A 390 g hand-launched drone needs the fixed left half of its centre wing, glued to a keel and covered with cloth; three a year, for dry outdoor use, with as little weight aft as possible. In millimetres outboard (x) and aft (y) from the nose's centre, in the chord plane: the root is at x 21.4, leaning 7° for dihedral, and takes 4 mm pegs, 2 mm long, at y 46 and 128; the outer edge is at x 102; the edges start at y 1 and y 240 and sweep back 26° and 17°; the section is symmetric and 17.5 thick. Two folding links with 4.4 mm forks turn on 2 mm pins, put in from above, at (88, 96) and (88, 144), the rear one stopping 25.7° from the span under 0.22 N m; a spring at (28, 54) pulls up to 21 N towards (101, 86), a cord runs from (21, 82) to (82, 111), leads enter at y 206, and a coupler's pin with a 4 mm head goes into the folded front link from below at (103, 137).

The frame has to hold an aerofoil, two pivots and a spring for very little weight. At three a year, printed ABS gives the curved section without a mould. It prints flat, laid diagonally on the bed.

Cloth closes the surface, so the frame is mostly open: 1.2 mm ribs, thin stringers above, and an underside open between its caps. Holes lighten the trailing strip, where weight hurts most.

Two spars, 3 mm wide and 9 mm high, run to the pivots. Each ends in a 4 mm tongue, which leaves 0.2 mm on each side in the fork. The eyes are reamed to 2.03 mm for the pins. The stop is part of the rear tongue, and a 1 mm web, up to 16 mm wide, stiffens that spar.

The spring hooks into a 3 mm lug tied to the root and the front spar. Windows in the ribs pass spring, cord and leads. One peg hole is round and the other is a slot, so the peg spacing needn't be exact.

CAD program (CadQuery, mm):

```python
"""Left wing frame."""

import math
import cadquery as cq

DIHEDRAL, SWEEP, TRAIL_SWEEP = 7, 26, 17
APEX, TRAIL_APEX, SECTION_CHORD, DEPTH = 1, 240, 245, 17.5
CENTRE_SPAN, MID_RIB = 102, 59
WALL, SHELL = 1.2, 1.0
LEAD_STRIP, TRAIL_STRIP, ROOT_CAP, MID_CAP, OUTER_CAP = 6, 19, 27, 4, 11
STRINGER, STRINGER_FIRST, STRINGER_PITCH, STRINGERS = 1, 31, 12.5, 10
TRAIL_HOLE, TRAIL_HOLE_FIRST, TRAIL_HOLE_PITCH, TRAIL_HOLES = 7, 34, 9.8, 7
BED_TURN = 52  # the wing frame lies corner to corner on the printer's bed
LAP = 4
CHANNEL = 20
KEEL = CHANNEL + WALL
PEGS = (46, 128)
LEAD_WAY = 206  # where the tip leads leave the keel
SHOULDER_X, SHOULDER_Y, ARM_PITCH, ELBOW_X = 88, 96, 48, 6
LINK = 75
LINK_W = 5
TONGUE = 4
PIN = 2
WRIST_X, EYE = 152, PIN + 0.03  # the tongues' eyes are reamed
INNER_LEVER = 31
SPRING_LUG = (28, 54)
SPRING_EYE_T = 3
OPEN_BY = 44
REACH = (WRIST_X - SHOULDER_X) / 2 - ELBOW_X
FOLD = math.degrees(math.acos(REACH / LINK))  # of each link, from the span
DROP = LINK * math.sin(math.radians(FOLD))
SHOULDERS = [(SHOULDER_X, SHOULDER_Y + k * ARM_PITCH) for k in (0, 1)]
INNER_ELBOWS = [(x + REACH, y + DROP) for x, y in SHOULDERS]
COUPLER_END = cq.Vector(*INNER_ELBOWS[0]) - cq.Vector(REACH, DROP) * (INNER_LEVER / LINK)


def tan(degrees):
    return math.tan(math.radians(degrees))


def polar(r, degrees):
    return cq.Vector(r * math.cos(math.radians(degrees)), r * math.sin(math.radians(degrees)), 0)


def lead(x):
    return APEX + abs(x) * tan(SWEEP)


def trail(x):
    return TRAIL_APEX + abs(x) * tan(TRAIL_SWEEP)


def half(s, chord=SECTION_CHORD, depth=DEPTH):
    """Half the section's thickness, s behind its nose."""
    c = max(s, 0) / chord
    return 5 * depth * (0.2969 * c**0.5 - 0.126 * c - 0.3516 * c**2 + 0.2843 * c**3 - 0.1015 * c**4)


def contour(offset, first=0.0, last=SECTION_CHORD):
    """Points (s, z) of the section's upper side, moved outward by offset."""
    points = []
    for k in range(21):
        s = (first**0.5 + (last**0.5 - first**0.5) * k / 20) ** 2
        way = cq.Vector(1e-4, half(s + 1e-4) - half(s)).normalized()
        points.append((s - offset * way.y, half(s) + offset * way.x))
    return points


def section(offset=0, first=0.0, last=SECTION_CHORD, origin=(0, APEX, 0)):
    top = contour(offset, first, last)
    low = [(s, -z) for s, z in top]
    plane = cq.Workplane("YZ", origin=origin)
    if first:
        return plane.spline(top).lineTo(*low[-1]).spline(low[::-1]).close()
    nose = (-offset, 0)
    end = (cq.Vector(*top[-1]) - cq.Vector(*top[-2])).normalized()
    return (
        plane.spline([nose, *top[1:]], tangents=[(0, 1), (end.x, end.y)], scale=False)
        .lineTo(*low[-1])
        .spline([*low[:0:-1], nose], tangents=[(-end.x, end.y), (0, 1)], scale=False)
        .close()
    )


def swept(profile):
    """A section drawn out from the keel along the leading edge."""
    face = cq.Face.makeFromWires(profile.val())
    return cq.Workplane(obj=cq.Solid.extrudeLinear(face, cq.Vector(1, tan(SWEEP), 0) * (CENTRE_SPAN + 5)))


def block(x0, x1, y0, y1, z0, z1):
    return cq.Workplane(origin=(x0, y0, z0)).box(x1 - x0, y1 - y0, z1 - z0, centered=False)


def planform(x0, x1, front=-2, rear=0):
    return [(x0, lead(x0) + front), (x1, lead(x1) + front), (x1, trail(x1) - rear), (x0, trail(x0) - rear)]


def prism(points, z0, z1):
    return cq.Workplane(origin=(0, 0, z0)).polyline(points).close().extrude(z1 - z0)


def turned(x, y, z, degrees):
    """A level workplane with its x axis turned from the span."""
    return cq.Workplane(cq.Plane(origin=(x, y, z), xDir=polar(1, degrees), normal=(0, 0, 1)))


def panels():
    """The open fields between the upper members of a wing frame."""
    fields = cq.Workplane()
    for x0, x1 in ((ROOT_CAP, MID_RIB - MID_CAP / 2), (MID_RIB + MID_CAP / 2, CENTRE_SPAN - OUTER_CAP)):
        fields = fields.add(prism(planform(x0, x1, LEAD_STRIP + 1, TRAIL_STRIP), 0, DEPTH))
    fields = fields.combine()
    stringers = (
        cq.Sketch()
        .push([(MID_RIB, trail(MID_RIB) - STRINGER_FIRST - k * STRINGER_PITCH) for k in range(STRINGERS)])
        .rect(100, STRINGER, angle=TRAIL_SWEEP)
    )
    island = turned(SHOULDER_X - 2, SHOULDER_Y - 1, 0, SWEEP).rect(26, 17).extrude(DEPTH).edges("|Z").fillet(3)
    xs = [TRAIL_HOLE_FIRST + k * TRAIL_HOLE_PITCH for k in range(TRAIL_HOLES)]
    holes = (
        cq.Workplane()
        .pushPoints([(x, trail(x) - TRAIL_STRIP / 2) for x in xs])
        .circle(TRAIL_HOLE / 2)
        .extrude(DEPTH)
    )
    return fields.cut(cq.Workplane().placeSketch(stringers).extrude(DEPTH)).cut(island).union(holes)


def wing_frame():
    # plumb, against the keel
    c, s = math.cos(math.radians(DIHEDRAL)), math.sin(math.radians(DIHEDRAL))
    root = cq.Plane(origin=(KEEL * c, 0, -KEEL * s), xDir=(0, 1, 0), normal=(c, 0, -s))

    room = (
        swept(section(-SHELL, LEAD_STRIP, 226))
        .intersect(prism(planform(CHANNEL, CENTRE_SPAN - WALL, rear=2), -DEPTH, DEPTH))
        .intersect(cq.Workplane(root).workplane(offset=WALL).rect(1000, 1000).extrude(200))
        .cut(block(MID_RIB - WALL / 2, MID_RIB + WALL / 2, 0, 300, -DEPTH, DEPTH))
    )

    plan = (
        prism(planform(KEEL - 0.4, CENTRE_SPAN, front=-0.1), -DEPTH, DEPTH)
        .edges("|Z")
        .fillet(1.5)
        .union(block(KEEL - 2, KEEL + 2, lead(KEEL) + 4, trail(KEEL) - 4, -DEPTH, DEPTH))
    )
    frame = (
        swept(section())
        .intersect(plan)
        .intersect(cq.Workplane(root).rect(1000, 1000).extrude(200))
        .cut(room)
        .cut(panels())
    )

    # the underside is open between its caps
    for x0, x1 in ((ROOT_CAP - 1, MID_RIB - 1.5), (MID_RIB + 1.5, CENTRE_SPAN - LAP - 2)):
        frame = frame.cut(prism(planform(x0, x1, LEAD_STRIP + 1, 4), -DEPTH, 0))

    # Windows in the webs, for the spring, the cord, the leads and the links
    for x, windows in ((KEEL, ((88, 36, 11), (150, 28, 9), (180, 22, 7), (LEAD_WAY, 14, 4.5))),
                       (MID_RIB, ((65, 24, 11), (106, 36, 11), (150, 30, 10), (187, 32, 7))),
                       (CENTRE_SPAN, ((86, 24, 11), (130, 100, 14.8), (182, 50, 13)))):
        reach = 2.4 if x == KEEL else WALL + 0.1
        for y, length, height in windows:
            window = cq.Workplane("YZ", origin=(x - reach, y, 0)).slot2D(length, height).extrude(2 * reach)
            if x == CENTRE_SPAN:
                inside = section(-SHELL - 0.3, LEAD_STRIP, 226, origin=(x - reach, lead(x), 0))
                window = window.intersect(inside.extrude(2 * reach))
            frame = frame.cut(window)

    # Two spars, each ending in the tongue of a shoulder
    length = (SHOULDER_X - KEEL - 0.8) / math.cos(math.radians(SWEEP))
    spar = (
        cq.Sketch()
        .polygon([(-length + 0.73, 1.5), (-length - 0.73, -1.5), (-6, -1.5), (-6, 1.5), (-length + 0.73, 1.5)])
        .push([((MID_RIB - SHOULDER_X) / math.cos(math.radians(SWEEP)), 0)])
        .ellipse(2.6, 3.8, -SWEEP - 8)  # a knuckle where it crosses the rib
        .clean()
    )
    for x, y in SHOULDERS:
        frame = frame.union(turned(x, y, -4.5, SWEEP).placeSketch(spar).extrude(9))
        frame = frame.union(turned(x, y, -TONGUE / 2, SWEEP).center(-5, 0).slot2D(17, 7).extrude(TONGUE))

    # a web on the rear spar carries the stop's moment to the root
    web = (
        turned(*SHOULDERS[1], -SHELL / 2, SWEEP)
        .polyline([(1.7 - length, 3), (-1.3 - length, -3), (-32, -8), (-5, -3), (-5, 3), (-32, 8)])
        .close()
        .extrude(SHELL)
    )
    post = cq.Workplane(origin=(cq.Vector(*SHOULDERS[0]) - polar(10, SWEEP)).toTuple()).circle(2).extrude(8)

    # the stop of the open wing
    stop = (
        turned(*SHOULDERS[1], -TONGUE / 2, FOLD - OPEN_BY)
        .polyline([(-6, 0), (-6, -3), (2, -8.5), (10.5, -5.5), (10.5, -LINK_W / 2), (3, -LINK_W / 2)])
        .close()
        .extrude(TONGUE)
    )

    # the spring's lug, a web between the root and the front spar
    x, y = SPRING_LUG
    lug = (
        cq.Workplane(origin=(0, 0, -SPRING_EYE_T / 2))
        .moveTo(KEEL + 0.8, y - 3)
        .lineTo(x, y - 3)
        .tangentArcPoint((3, 3))
        .lineTo(x + 3, y + 14)
        .lineTo(KEEL + 0.8, y + 10)
        .close()
        .moveTo(x, y)
        .circle(1)
        .extrude(SPRING_EYE_T)
    )
    frame = frame.union(web).union(post).union(stop).union(lug)

    frame = (
        frame.cut(cq.Workplane().pushPoints(SHOULDERS).circle(EYE / 2).extrude(TONGUE, both=True))
        .cut(cq.Workplane(origin=(*SHOULDERS[0], 3)).circle(2).extrude(DEPTH))
        .cut(cq.Workplane(origin=COUPLER_END.toTuple()).circle(2.5).extrude(-DEPTH))
    )
    level = KEEL * tan(DIHEDRAL)
    return (
        frame.cut(cq.Workplane(root).center(PEGS[0], level).circle(2.1).extrude(3))
        .cut(cq.Workplane(root).center(PEGS[1], level).slot2D(5.4, 4.2).extrude(3))
    )


result = wing_frame().rotate((0, 0, 0), (0, 0, 1), BED_TURN)
```
